We need the front and sides of a case for a panel computer on a pedestal in a packing hall. It's wiped down every shift, and people walk close past it.

The origin is at the case's bottom, in the middle of its front face; y runs backward.
- A floor plate fills z = 0 to 4.76 mm. A lid sheet lies with its underside at z = 458.5 mm. Both are cut to your outline and welded on.
- A flat back cover, 595 mm wide, closes the case at y = 70 mm. It screws to two upright 12.7 mm square bars, which are welded inside your sides, flush with their rear edges.
- The computer goes in from the front, centred at z = 258 mm. Its body is 360.6 × 253.6 mm and 60 mm deep, its front flange 385 × 278 mm, and a bezel round it measures 417 × 302 mm. It clips behind the sheet and weighs 5.9 kg.

Six a year.

Daily wiping and welded joints point to stainless 304, brushed and unpainted. One 1.52 mm sheet is laser-cut and bent four times, so front and sides have no seam.

It stands between floor and lid, from z = 4.76 to 458.5 mm. The sides are 595 mm apart, flush with the back cover, and end at y = 70 mm, which leaves 10 mm of air behind the computer; its lead enters from the side.

Each front corner is a slanted facet, 58 mm wide and 35 mm deep, in place of a square edge that passers-by could knock. The extra bends also stiffen the tall sheet. The flat front between the facets is 479 mm wide, so the bezel has 31 mm to spare on each side.

The window is 361 × 254 mm, 0.4 mm larger than the computer's body. The flange then overlaps the sheet by 12 mm all round. The bends have a 2 mm inside radius.

The model, in build123d:

```python
"""Monitor shell."""

import math
from build123d import *

MONITOR_W = 595
MONITOR_H = 460
MONITOR_D = 70
MONITOR_FACET = 58
MONITOR_T = 1.52
MONITOR_SCREEN = (385, 278)
MONITOR_FLOOR = 4.76
EX, EY, EZ = Vector(1, 0, 0), Vector(0, 1, 0), Vector(0, 0, 1)
CUT = Mode.SUBTRACT


def outline(*points):
    """A face through corners (u, v) or (u, v, radius)."""
    stops = []
    for before, here, after in zip(points[-1:] + points[:-1], points, points[1:] + points[:1]):
        p = Vector(here[:2])
        if len(here) < 3 or not here[2]:
            stops.append((p, None, p))
            continue
        a, b = (Vector(before[:2]) - p).normalized(), (Vector(after[:2]) - p).normalized()
        half = math.acos(a.dot(b)) / 2
        leg = here[2] / math.tan(half)
        stops.append((p + a * leg, p + (a + b).normalized() * (here[2] / math.sin(half) - here[2]), p + b * leg))
    return closed(stops)


def closed(stops):
    with BuildSketch() as sketch:
        with BuildLine():
            for (start, middle, end), (following, _, _) in zip(stops, stops[1:] + stops[:1]):
                if middle is not None:
                    ThreePointArc(start, middle, end)
                if (following - end).length > 1e-6:
                    Line(end, following)
        make_face()
    return sketch.face()


def rectangle(u0, u1, v0, v1, r=0):
    return outline((u0, v0, r), (u1, v0, r), (u1, v1, r), (u0, v1, r))


def across(axis, level):
    """The sketch plane square to an axis: (y, z) for x, (x, z) for y, (x, y) for z."""
    return {"x": Plane.YZ.offset(level), "y": Plane.XZ.offset(-level), "z": Plane.XY.offset(level)}[axis]


def prism(face, axis, start, end, mode=Mode.ADD):
    way = {"x": EX, "y": EY, "z": EZ}[axis]
    extrude(across(axis, min(start, end)) * face, abs(end - start), dir=way, mode=mode)


def folded(points, thickness, radius):
    """The section of a bent sheet: the points follow one face, and the metal lies to their left."""
    line = [Vector(p) for p in points]
    ways = [(b - a).normalized() for a, b in zip(line, line[1:])]
    near, far = [], []
    for p, a, b in zip(line, ways[:1] + ways, ways + ways[-1:]):
        q, turn = p + EZ.cross(a + b) * (thickness / (1 + a.dot(b))), a.cross(b).Z
        radii = (0, 0) if abs(turn) < 1e-9 else (radius + thickness, radius) if turn > 0 else (radius, radius + thickness)
        near.append((p.X, p.Y, radii[0]))
        far.append((q.X, q.Y, radii[1]))
    return outline(*near, *far[::-1])


def monitor_plan():
    w = MONITOR_W / 2
    return [(-w, MONITOR_D), (-w, MONITOR_FACET * 0.6), (MONITOR_FACET - w, 0), (w - MONITOR_FACET, 0), (w, MONITOR_FACET * 0.6), (w, MONITOR_D)]


with BuildPart() as part:
    w, h = MONITOR_SCREEN
    prism(folded(monitor_plan(), MONITOR_T, 2), "z", MONITOR_FLOOR, MONITOR_H - MONITOR_T)
    prism(rectangle(12 - w / 2, w / 2 - 12, (MONITOR_H - h) / 2 + 40, (MONITOR_H + h) / 2 + 16, 2), "y", 0, MONITOR_T, CUT)

result = part.part
```
